A robot's elbow gear lies sunk in the arm with its screws and bearing gap open at the top. Design a cover that keeps dust out. It must come off without damage when the gear is serviced.

Datum: the arm's top face on the elbow axis.
- The arm has a Ø98 bore, 3.5 mm deep. Its flat top is Ø105.
- The gear's outer ring, Ø90, ends flush with the bore's floor, at −3.5 mm. Twelve screw heads on Ø84, Ø5.5, rise to −0.5 mm.
- The gear's inner ring, Ø70, turns in the middle and passes upward.
- The outer arm turns 5 mm above the datum.

There is no load. The part shows from outside. Quantity: 500 a year.

Nothing loads this cover, so a press fit is enough and no screws are needed. A spigot of Ø98.1 grips the arm's Ø98 bore. It is 3.2 mm deep and stops short of the bore's floor, so the rim always seats on the arm.

The rim is Ø104 and 4 mm high, which leaves 1 mm under the outer arm. Its Ø72 hole clears the turning inner ring by 1 mm all round. This narrow gap keeps coarse dust out without rubbing.

Below the rim the ring is opened to Ø91, which clears the screw heads. A 1 mm chamfer under the rim's edge gives a blade a place to prise it out.

It is turned from 6061 tube, spigot first, and anodised black because it stays in view.

The model, in CadQuery:

```python
"""Elbow ring. Covers the elbow gear's screws and keeps dust out of its bearing; it is prised out by the chamfer under its rim."""

import cadquery as cq

LEAD_IN = 0.5  # chamfer on pilots, seats and shaft ends
PRESS = 0.1
ELBOW_GEAR_OUTER = 90  # size 20 hat type
RING_D, RING_H, RING_BORE, RING_SEAT, RING_SEAT_H = 104, 4, 72, 98, 3.5

seat = (
    cq.Workplane("XY")
    .circle((RING_SEAT + PRESS) / 2)
    .circle((ELBOW_GEAR_OUTER + 1) / 2)
    .extrude(0.3 - RING_SEAT_H)
    .faces("<Z")
    .edges(cq.selectors.RadiusNthSelector(-1))
    .chamfer(LEAD_IN)
)

ring = (
    cq.Workplane("XY")
    .circle(RING_D / 2)
    .circle(RING_BORE / 2)
    .extrude(RING_H)
    .faces("<Z")
    .edges(cq.selectors.RadiusNthSelector(-1))
    .chamfer(1)
    .faces(">Z")
    .edges(cq.selectors.RadiusNthSelector(-1))
    .chamfer(0.3)
    .union(seat)
)

result = ring
```
